Please design the top plate of a small lift stage for optical tables; we need 300 a year. Users want at least 220 x 130 mm, with M6 holes on a 25 mm grid and M4 on 25 and 50 mm squares, all about the middle. M6 bolts on a 200 x 100 mm rectangle must slide in from the ends.

Take x along the plate and y across, from its middle. Underneath sit two blocks at x = -119 and 45, each with M4 screws at y = ±8, and 4 mm dowels at x = -116.5 and 42.5, y = 0. A third block at x = 113 has M4 screws at y = ±8.5 and dowels at y = ±28. The screws reach 4.8 mm into your plate, the dowels 5 mm, and none may show on top. With 18 kg in the middle, the plate bends most when the blocks push up with 81, 18 and 78 N. Large faces must be dark; the lab is dry.

This is a flat plate full of threads, so it is milled from 6061-T6 and anodised black. I make it 250 x 148 x 8 mm.

Thickness is settled from below. The blind M4 holes are 7 mm deep with flat bottoms, finished with an end mill, which leaves 1 mm of skin. A pointed drill taken to that depth would go 0.6 mm further and leave only 0.4 mm. A 7.5 mm plate would keep 0.5 mm over the flat bottoms, but that same drill, 7.6 mm deep at its tip, would pierce it. Strength is no issue: the bending at the middle is 81 N x 119 mm = 9.6 N m. Across the row of five M6 holes that gives about 8 MPa.

There are 37 M6 holes. The grid's outer corners give way to four open slots, 6.6 mm wide, which take the sliding bolts. Four more grid places, at ±25 mm, carry the M4 holes of the 50 mm square. The dowel holes are 0.02 mm under size, so the dowels stay in the plate when a block comes off. Corners have a 4 mm radius and the edges a 0.8 mm chamfer for handling.

CAD program (CadQuery, mm):

```python
"""Platform."""

import math
import cadquery as cq

PLATE_L, PLATE_W, PLATE_T, PLATE_R, PLATE_EDGE = 250, 148, 8, 4, 0.8
GRID = 25
GRID_M4 = [(i * GRID * k, j * GRID * k) for k in (0.5, 1) for i in (-1, 1) for j in (-1, 1)]
GRID_M6 = [(i * GRID, j * GRID) for j in range(-2, 3) for i in range(-4, 5) if (abs(i), abs(j)) not in ((4, 2), (1, 1))]
SLOT_W, SLOT_X, SLOT_Y = 6.6, 4 * GRID, 2 * GRID
BLIND_THREAD = 5.9
BLIND_DRILL = 7
PIVOT_X = 113
UPPER_BLOCK_SCREW_Y = 8.5
UPPER_BLOCK_DOWEL_Y = 28
ROD_BLOCK_T = 12
ROD_L = 168
ROD_PLAY = 0.2
SOCKET_DEEP = 8.2
ROD_BLOCK_SCREW_Y = 8
ROD_BLOCK_DOWEL_X = 2.5
FOOT_T = 12
DOWEL_D = 4
DOWEL_IN_PLATE = 5
JACK_D = 2.845
SLIP = 0.02
TAP_DRILL = {2: 1.6, 2.5: 2.05, 3: 2.5, 4: 3.3, 5: 4.2, 6: 5, JACK_D: 2.25}
POINT = math.tan(math.radians(20))  # a 140 degree drill's tip, in radii
HEAD_X, HEAD_FACE = (FOOT_T - PLATE_L) / 2, FOOT_T - PLATE_L / 2
ROD_X = HEAD_FACE - SOCKET_DEEP + ROD_PLAY
FAR_BLOCK_X = ROD_X + ROD_L + ROD_PLAY - SOCKET_DEEP + ROD_BLOCK_T / 2
SIDES = (-1, 1)
ROD_BLOCK_TAPS = [(x, s * ROD_BLOCK_SCREW_Y) for x in (HEAD_X, FAR_BLOCK_X) for s in SIDES]
UPPER_BLOCK_TAPS = [(PIVOT_X, s * UPPER_BLOCK_SCREW_Y) for s in SIDES]
PLATFORM_DOWELS = [(HEAD_X + ROD_BLOCK_DOWEL_X, 0), (FAR_BLOCK_X - ROD_BLOCK_DOWEL_X, 0), *((PIVOT_X, s * UPPER_BLOCK_DOWEL_Y) for s in SIDES)]


def dowel_hole(d, depth, lead=0.3):
    """The room of a dowel hole up from z = 0, with a chamfer at the mouth and a drill's point at the far end."""
    r, drill_r, drill_depth = d / 2, (DOWEL_D - 0.2) / 2, depth + 0.6
    return (
        cq.Workplane("XZ")
        .polyline([
            (0, 0),
            (r + lead, 0),
            (r, lead),
            (r, depth),
            (drill_r, depth),
            (drill_r, drill_depth),
            (0, drill_depth + drill_r * POINT),
        ])
        .close()
        .revolve(360, (0, 0, 0), (0, 1, 0))
    )


def grid_plate():
    return (
        cq.Workplane("XY")
        .box(PLATE_L, PLATE_W, PLATE_T, centered=(True, True, False))
        .edges("|Z")
        .fillet(PLATE_R)
        .pushPoints([(i * PLATE_L / 2, j * SLOT_Y) for i in SIDES for j in SIDES])
        .slot2D(PLATE_L - 2 * SLOT_X + SLOT_W, SLOT_W)
        .cutBlind(PLATE_T)
        .faces("|Z")
        .edges()
        .chamfer(PLATE_EDGE)
        .pushPoints(GRID_M6)
        .circle(6 / 2)
        .cutBlind(PLATE_T)
        .pushPoints(GRID_M4)
        .circle(4 / 2)
        .cutBlind(PLATE_T)
    )


platform = (
    grid_plate()
    .pushPoints(ROD_BLOCK_TAPS + UPPER_BLOCK_TAPS)
    .circle(4 / 2)
    .cutBlind(BLIND_THREAD)
    .pushPoints(ROD_BLOCK_TAPS + UPPER_BLOCK_TAPS)
    .circle(TAP_DRILL[4] / 2)
    .cutBlind(BLIND_DRILL)
)
for x, y in PLATFORM_DOWELS:
    platform = platform.cut(dowel_hole(DOWEL_D - SLIP, DOWEL_IN_PLATE).translate((x, y, 0)))

result = platform
```
